- Hollow shaft of a robot joint's motor. Datum: the rear face of the front bearing; distances run backward.
- Front bearing, 30 mm bore, 4 mm wide, ahead of the datum.
- Gear's wave generator: bore 32 mm, 2 mm keyway, from 1 to 10 mm.
- Grease seal for a 35 mm shaft, lip at 30 mm.
- Magnet rotor: bore 40 mm, from 41 to 59 mm, bonded.
- Rear bearing: bore 35 mm, from 67.5 to 74.5 mm.
- Brake hub: bore 32 mm, 2 mm keyway, from 74.5 to 84.5 mm. Hub and bearing must not creep back.
- Code ring: bore 30 mm, from 92.5 to 97.2 mm, slid by up to 0.8 mm to set it.
- A tube of 25.4 mm runs through it and must not touch.
- 3.5 N m peak from the motor, 1.5 N m from the brake, 5,600 rpm.
- 400 a year.

The tube inside and the bearings outside leave a thin shaft. A 27 mm bore clears the tube by 0.8 mm all round and leaves 1.5 mm of wall at the front bearing. The torque is small: 3.5 N m on a 32/27 mm section is about 1 MPa. Wear and true running decide the material.

I turn it from pre-hardened 42CrMo4. At 5,600 rpm the seal's lip rubs at 10 m/s, so its track on the 35 mm diameter is induction hardened to 55 HRC. All seats are then ground in one set-up, which keeps them on one axis.

The steps allow parts to go on from both ends. A 43 mm collar, 2 mm thick, stops the rotor. A shoulder stops the rear bearing, and a snap ring groove, 1.6 mm wide, holds the brake hub and with it that bearing. The two keyseats are 1.2 mm deep and leave 1.3 mm of wall.

CAD program (OpenSCAD, mm):

```openscad
// Rotor shaft 25. The brief's datum, the rear face of the front bearing, lies at z = -3; backward is toward -z.

$fn = 180;

SLIP = 0.03;
EDGE = 0.3;  // chamfer of this shaft's edges

SPLINE_Z = -3;
FRONT_W = 4;
REAR_W = 7;
BACK_WALL = 10;
PILLAR_LOW = 8;
// a code ring turns close over its sensor; it slides on its seat, and is set on a feeler gauge
CHIP_H = 0.9;
READ_GAP = 0.4;
MAGNET_H = 4.7;
STACK_PLAY = 1;  // gear, housing, brake, pillars and board add up within 0.8: room before the tube's end, and travel of each code ring to its shoulder
BRAKE_HUB_L = 10;
SHIELD_T = 1.5;
// the front end winding stands clear of metal, the rear one lies in a liner
WINDING_AIR = 2.5;
LINER_T = 1.2;
LINER_GAP = 0.3;
KEY_W = 2;
KEY_L = 6;
KEY_SEAT = 1.2;

// joint size 25
rotor_bore = 40;
winding = 4;
rear_bore = 35;
brake_h = 16;
brake_seat = 32;
snap_d = 30.8;
snap_t = 1.5;
magnet_seat = 30;
gear_l = 34;
cam_w = 9;
cam_seat = 32;
front_bore = 30;
shaft_bore = 27;
stack = 18;

// levels that follow from the parts
back = SPLINE_Z - gear_l;
nose = back + 1;
body_d = cam_seat + 3;
stack_top = nose - SHIELD_T - WINDING_AIR - winding;
stack_end = stack_top - stack;
floor_z = stack_end - winding - LINER_GAP - LINER_T;
rear_face = floor_z - BACK_WALL;
bearing_top = rear_face + REAR_W;
hub_end = rear_face - BRAKE_HUB_L;
brake_back = rear_face - brake_h;
board_z = brake_back - PILLAR_LOW;
motor_ring_z = board_z + CHIP_H + READ_GAP;

// Diameter of the seat and middle of the key, for wave generator and brake hub.
keys = [
    [cam_seat, SPLINE_Z - 0.6 - KEY_L / 2],
    [brake_seat, rear_face - 2 - KEY_L / 2]
];

// Diameters and their lower ends, from the nose.
shaft_top = SPLINE_Z + FRONT_W - 0.2;
shaft_steps = [
    [front_bore + 0.01, SPLINE_Z],                                 // bearing
    [cam_seat - SLIP, SPLINE_Z - 1 - cam_w],                       // wave generator
    [body_d, stack_top + 2],                                       // seal
    [rotor_bore + 3, stack_top],                                   // collar
    [rotor_bore - SLIP, bearing_top],                              // rotor
    [rear_bore + 0.01, rear_face + 0.2],                           // bearing
    [brake_seat - SLIP, motor_ring_z + MAGNET_H + STACK_PLAY],     // brake hub
    [magnet_seat - SLIP, motor_ring_z + STACK_PLAY / 2]            // code ring
];
shaft_end = shaft_steps[len(shaft_steps) - 1][1];

// Section of (radius, z), clockwise from the top of the bore.
shaft_section = [
    [shaft_bore / 2, shaft_top],
    for (i = [0 : len(shaft_steps) - 1])
        let (r = shaft_steps[i][0] / 2,
             z = i == 0 ? shaft_top : shaft_steps[i - 1][1])
        each [[r, z], [r, shaft_steps[i][1]]],
    [shaft_bore / 2, shaft_end]
];

// The clockwise section with a chamfer on each square outside corner.
function eased(points, size = EDGE) =
    let (n = len(points))
    [
        for (i = [0 : n - 1])
            let (corner = points[i],
                 before = points[(i + n - 1) % n] - corner,
                 after = points[(i + 1) % n] - corner,
                 leg = min(size, 0.4 * norm(before), 0.4 * norm(after)))
            each cross(after, before) < 0
                ? [corner + before / norm(before) * leg,
                   corner + after / norm(after) * leg]
                : [corner]
    ];

module parallel_key(height = KEY_W, width = KEY_W) {
    linear_extrude(height)
        hull()
            for (side = [-1, 1])
                translate([side * (KEY_L - width) / 2, 0])
                    circle(d = width);
}

// Its ring holds the brake's hub, and with it the bearing, against the shaft's shoulder.
module snap_groove() {
    low = hub_end - snap_t - 0.1;
    rotate_extrude()
        translate([snap_d / 2, low])
            square([brake_seat - snap_d / 2, hub_end - low]);
}

difference() {
    rotate_extrude()
        polygon(eased(shaft_section));

    snap_groove();

    for (key = keys)
        translate([key[0] / 2 - KEY_SEAT, 0, key[1]])
            rotate([0, 90, 0])
                parallel_key(width = KEY_W - 0.02);
}
```
